A hi-hat stand's seat is set by sliding one tube in another. This part sits on the outer tube and locks the inner one by hand; 20,000 a year. Datum: the outer tube's top end, z up.

- Outer tube: 19 mm (up to 19.15 plated), 1 mm wall. The part stays on it for good, with adhesive and one 4 mm knurled pin at z −14. The pin is 7 mm long under a 7 mm head, and its tip must end flush with the 17 mm bore.
- Inner tube: 16 mm, chromed.
- Between part and inner tube goes a split sleeve, 17.9 outside and 19 long. It stands on the tube's end and must not ride up.
- Locking screw: M6 with 18 mm of thread, under a wing 44 across.

A stamp on the pedal pushes the inner tube down with 300 N. It is in full view.

One piece has to be rigid below and springy above. A T-shaped slit does that: it parts the upper half from the socket, except at the back, and splits it at the front between two ears.

With 2 N·m by hand, the screw pulls about 1,700 N. It sits 18 in front of the axis and the clamp hinges at its back wall, some 11 behind it, so each side presses the tube with about 1,700 × 29 / 11 = 4,500 N. At a friction of 0.15 on two sides that holds some 1,350 N, less what bending the clamp takes, so the grip needs a test.

The socket is 19.2 across and 22 deep, and the ledge left at its back rests on the tube's end. Above, an 18 mm bore takes the sleeve, with a lip 0.5 over it. The pin's boss puts its head 15.5 from the axis, so the tip ends flush.

The screw passes an ear about 7.5 mm thick and threads into one of about 11, 18 from the axis.

Die-cast zinc gives slits, ears and bosses in one shot, takes the M6 thread and chromes well.

The model, in OpenSCAD:

```openscad
// Height clamp. z = 0 is its lower end, 22 below the outer tube's top end; LOWER_TOP and CLAMP_Z are heights above the floor.

$fn = 96;
eps = 0.01;

LOWER_D = 19;
TUBE_WALL = 1;
LOWER_TOP = 475;
SOCKET_D = LOWER_D + 0.2;  // the clamp is bonded to plated stock tube of up to 19.15
CLAMP_Z = 453;
CLAMP_H = 44;
CLAMP_D = 25;
CLAMP_PAD_D = 11;
CLAMP_PAD_Z = 37;
CLAMP_SOCKET = LOWER_TOP - CLAMP_Z;
CLAMP_SCREW_X = 18;
CLAMP_SCREW_Z = 29.5;
NEAR_EAR = 8.5;
FAR_EAR = 12;
SLIT = 2;
SLIT_END = -5;
LINER_H = 19;
LINER_SEAT = 18;
PIN_L = 7;
PIN_HOLE = 3.9;
PIN_R = LOWER_D / 2 - TUBE_WALL + PIN_L;
CLAMP_PIN_Z = 8;

r = CLAMP_D / 2;
pad = [0, -r - 2, CLAMP_PAD_Z];

// The solid of a half section (r, z), revolved about z.
module revolved(corners) {
    rotate_extrude() polygon(corners);
}

// A cone from its r1 end at the origin, along +y (side = 1) or -y (side = -1).
module cone(r1, r2, h, origin, side = 1) {
    translate(origin) rotate([-90 * side, 0, 0]) cylinder(h = h, r1 = r1, r2 = r2);
}

module clamp_core() {  // the bore, with a lip that traps the liner
    lip = CLAMP_SOCKET + LINER_H + 0.5;
    socket = SOCKET_D / 2;
    seat = LINER_SEAT / 2;
    revolved([
        [0, -eps], [socket, -eps], [socket, CLAMP_SOCKET], [seat, CLAMP_SOCKET], [seat, lip],
        [seat - 0.55, lip], [8.3, lip + 0.1], [8.2, CLAMP_H], [8.2, CLAMP_H + eps], [0, CLAMP_H + eps]
    ]);
}

module clamp_slits() {  // they let the upper half close
    low = CLAMP_SOCKET - SLIT + 0.3;
    start = CLAMP_SCREW_X + 8;
    length = start - SLIT_END;
    draft = tan(0.7);
    difference() {
        rotate([90, 0, 0]) linear_extrude(40, center = true) polygon([
            [start, low], [start, CLAMP_H + 5],
            [SLIT_END, CLAMP_H + 5], [SLIT_END, low + length * draft]
        ]);
        // the walls beside the upright slit, their lower edges rounded by the draft
        for (side = [-1, 1])
            hull()
                for (y = [SLIT / 2, 21], z = [low + SLIT, CLAMP_H + 6])
                    translate([start, side * y, z])
                        rotate([0, -90, 0])
                            cylinder(h = length + 1, r1 = 0, r2 = (length + 1) * draft);
    }
}

module ear() {
    fillet = 6.9;
    hull()
        for (x = [4, CLAMP_SCREW_X + 7 - fillet], z = [-1, 1], side = [-1, 1])
            cone(fillet, fillet - NEAR_EAR * tan(2), NEAR_EAR,
                 [x, 0, CLAMP_SCREW_Z + z * (7 - fillet)], side);
}

difference() {
    union() {
        revolved([
            [0, 0], [r - 1.3, 0], [r - 0.6, 0.7], [r - 0.6, 12], [r, 14], [r, 36],
            [r - 0.8, 38], [r - 0.8, CLAMP_H - 1], [r - 1.8, CLAMP_H], [0, CLAMP_H]
        ]);
        ear();
        // tapped boss
        cone(6.2, 6, FAR_EAR - NEAR_EAR + eps, [CLAMP_SCREW_X, NEAR_EAR - eps, CLAMP_SCREW_Z]);
        // boss of the pin
        cone(4, 4.3, 5.5, [0, PIN_R, CLAMP_PIN_Z], -1);
        // round pad
        cone(CLAMP_PAD_D / 2, CLAMP_PAD_D / 2 + 0.3, 5.5, pad);
    }
    // sunk centre of the pad
    cone(CLAMP_PAD_D / 2 - 2, CLAMP_PAD_D / 2 - 2.3, 1.5 + eps, pad - [0, eps, 0]);

    clamp_core();
    clamp_slits();

    // pin hole
    cone(PIN_HOLE / 2, PIN_HOLE / 2, PIN_R + eps, [0, 0, CLAMP_PIN_Z]);
    // screw
    cone(6.6 / 2, 6.6 / 2, NEAR_EAR + eps, [CLAMP_SCREW_X, 0, CLAMP_SCREW_Z], -1);
    cone(6 / 2, 6 / 2, FAR_EAR + eps, [CLAMP_SCREW_X, 0, CLAMP_SCREW_Z]);
}
```
